- Job: the visible frame and cover round the gantry of a benchtop laboratory robot. A slider passes through its opening.
- Datum: x from the machine's middle, y backward, z up from the bench. The front face lies at y = 365.
- Two upright cheeks stand inside it: outer faces at x = ±424.8, y 370 to 488, z 70 to 765, with M4 threads at y = 400, z = 110, 280 and 730.
- The floor's top is at z = 70. A rear cover closes the back, 848.8 wide, y 499 to 500.5, up to z = 768.4.
- A strip 3 thick lies behind the face, x ±412, z 70 to 295, with 4.5 holes at (-398, 90), (-398, 275), (398, 90) and (398, 160).
- The slider sweeps x -354 to 376, z 366 to 635. It can press a finger against the opening with 141 N sideways and 149 N upward.
- A junction box at x = -174, y = 408 needs access from above.
- 60 a year.

Face, roof and both sides fold from one blank of 1.2 mm DC01, laser cut, so the front corners have no seams. Roof and sides run 135 mm back and enclose the rear cover.

The opening runs from x = -367 to 385 and up to z = 658. That leaves the slider 13 and 9 mm at the posts and 23 mm under the lintel. A finger fits there, so a bare cut edge won't do: top and sides are hemmed backward by 10 mm, which gives a round edge 3.6 mm thick. The side hems start at z = 298, above the strip that lies behind the face. They end 13 mm below the lintel, because in the flat blank the top hem's flap takes that corner.

A 180 × 50 mm hatch in the roof opens over the junction box, with two holes for M4 press nuts. The cheeks' threads get 4.5 mm holes, three a side. Powder coating follows folding.

The part in CadQuery (millimetres):

```python
"""Portal."""

import math
import cadquery as cq

SKIN = 1.2
HALF = 426
DEPTH = 500
HEIGHT = 770
FLOOR_Z = 70
PORTAL_Y, OPENING_X, OPENING_Z = 365, (-367, 385), 658
STRIP_Z = 295
HEM, HEM_Z = 10, (STRIP_Z + 3, OPENING_Z - 13)  # the opening's edges are hemmed behind; from and to on the posts
STRIP_STUDS = [(-398, 90), (-398, 275), (398, 90), (398, 160)]
PORTAL_SCREWS = [(400, 110), (400, 280), (400, 730)]  # y, z on both sides
HATCH_LAP, ROOF_HATCH, ROOF_HATCH_AT, ROOF_SCREWS_Y = 16, (180, 50), (-174, 405), 398  # over the carriage's junction box
CLEAR = {3: 3.4, 4: 4.5, 5: 5.5, 6: 6.6}
CLINCH = {3: (4.2, 6.3, 1.5), 4: (5.4, 7.9, 2), 6: (8.7, 11, 4)}  # hole, body, height
X, Y, Z = cq.Vector(1, 0, 0), cq.Vector(0, 1, 0), cq.Vector(0, 0, 1)


def slab(x, y, z):
    """A block between the limits x, y and z."""
    return cq.Workplane(origin=(x[0], y[0], z[0])).box(x[1] - x[0], y[1] - y[0], z[1] - z[0], centered=False)


def prism(a, b, out, up, points, before=0, after=0):
    """A profile, x toward out and y toward up, drawn out from a to b and on past each end."""
    along, normal = (b - a).normalized(), out.cross(up)
    length = (b - a).Length + before + after
    plane = cq.Plane(a - along * before, out, normal)
    return cq.Workplane(plane).polyline(points).close().extrude(length * along.dot(normal))


def strip(a, b, out, up, back, t):
    """The edge of a wall, as far as back from a-b."""
    return prism(a, b, out, up, [(-back, 0), (t, 0), (t, t), (-back, t)])


def flange(body, a, b, out, up, height, t, relief=(0, 0), wider=(0, 0)):
    """Folds a flange along the outer corner a-b of a wall that runs toward out, turning toward up.
    relief: width of the notch beside each end; wider: how far the flat reaches past each end."""
    a, b = cq.Vector(a), cq.Vector(b)
    along, length, normal = (b - a).normalized(), (b - a).Length, out.cross(up)
    setback = 2 * t
    body = body.cut(strip(a, b, out, up, setback, t))
    if relief[0]:
        body = body.cut(strip(a - along * relief[0], a, out, up, setback + t / 2, t))
    if relief[1]:
        body = body.cut(strip(b, b + along * relief[1], out, up, setback + t / 2, t))
    c = math.sqrt(0.5)
    bend = (
        cq.Workplane(cq.Plane(a, out, normal))
        .moveTo(-setback, 0)
        .threePointArc((-setback + 2 * t * c, 2 * t - 2 * t * c), (0, 2 * t))
        .lineTo(-t, 2 * t)
        .threePointArc((-setback + t * c, 2 * t - t * c), (-setback, t))
        .close()
        .extrude(length * along.dot(normal))
    )
    flat = prism(a, b, out, up, [(0, setback), (0, height), (-t, height), (-t, setback)], *wider)
    return body.union(bend).union(flat)


def hem(body, a, b, out, up, leg, t, relief):
    """Folds the edge a-b of a wall that runs toward out right back, toward up. relief: width of the notch beside each end."""
    a, b = cq.Vector(a), cq.Vector(b)
    along, length, normal, r = (b - a).normalized(), (b - a).Length, out.cross(up), 1.5 * t
    body = body.cut(strip(a, b, out, up, r, t))
    for start in (a - along * relief, b):
        body = body.cut(strip(start, start + along * relief, out, up, r + t / 2, t))
    fold = (
        cq.Workplane(cq.Plane(a, out, normal))
        .moveTo(-r, 0)
        .threePointArc((0, r), (-r, 3 * t))
        .lineTo(-leg, 3 * t)
        .lineTo(-leg, 2 * t)
        .lineTo(-r, 2 * t)
        .threePointArc((-t, r), (-r, t))
        .close()
        .extrude(length * along.dot(normal))
    )
    return body.union(fold)


RELIEF = (1.5, 1.5)
ROOF_SCREWS = [(ROOF_HATCH_AT[0] + side * (ROOF_HATCH[0] + HATCH_LAP) / 2, ROOF_SCREWS_Y) for side in (-1, 1)]

inset, deep = 2.5 * SKIN, DEPTH - PORTAL_Y
portal = slab((-HALF, HALF), (PORTAL_Y, PORTAL_Y + SKIN), (FLOOR_Z, HEIGHT))
portal = portal.cut(slab(OPENING_X, (PORTAL_Y, PORTAL_Y + SKIN), (FLOOR_Z, OPENING_Z)))
portal = hem(portal, (OPENING_X[0] + RELIEF[0], PORTAL_Y, OPENING_Z), (OPENING_X[1] - RELIEF[0], PORTAL_Y, OPENING_Z), -Z, Y, HEM, SKIN, RELIEF[0])
for x, out in zip(OPENING_X, (X, -X)):
    portal = hem(portal, *[(x, PORTAL_Y, z) for z in HEM_Z], out, Y, HEM, SKIN, RELIEF[0])
portal = flange(portal, (inset - HALF, PORTAL_Y, HEIGHT), (HALF - inset, PORTAL_Y, HEIGHT), Z, Y, deep, SKIN, relief=(inset, inset), wider=(1.6, 1.6))
for side in (-1, 1):
    portal = flange(portal, (side * HALF, PORTAL_Y, FLOOR_Z), (side * HALF, PORTAL_Y, HEIGHT - inset), X * side, Y, deep, SKIN, wider=(0, inset - 0.4))

side_holes = cq.Workplane("YZ").pushPoints(PORTAL_SCREWS).circle(CLEAR[4] / 2).extrude(HALF + 1, both=True)
stud_holes = cq.Workplane("XZ", origin=(0, PORTAL_Y, 0)).pushPoints(STRIP_STUDS).circle(4 / 2).extrude(-SKIN)
roof = cq.Workplane("XY", origin=(0, 0, HEIGHT))
roof_hatch = roof.center(*ROOF_HATCH_AT).rect(*ROOF_HATCH).extrude(-SKIN).edges("|Z").fillet(8)
roof_holes = cq.Workplane("XY", origin=(0, 0, HEIGHT)).pushPoints(ROOF_SCREWS).circle(CLINCH[4][0] / 2).extrude(-SKIN)

result = portal.cut(side_holes).cut(stud_holes).cut(roof_hatch).cut(roof_holes)
```
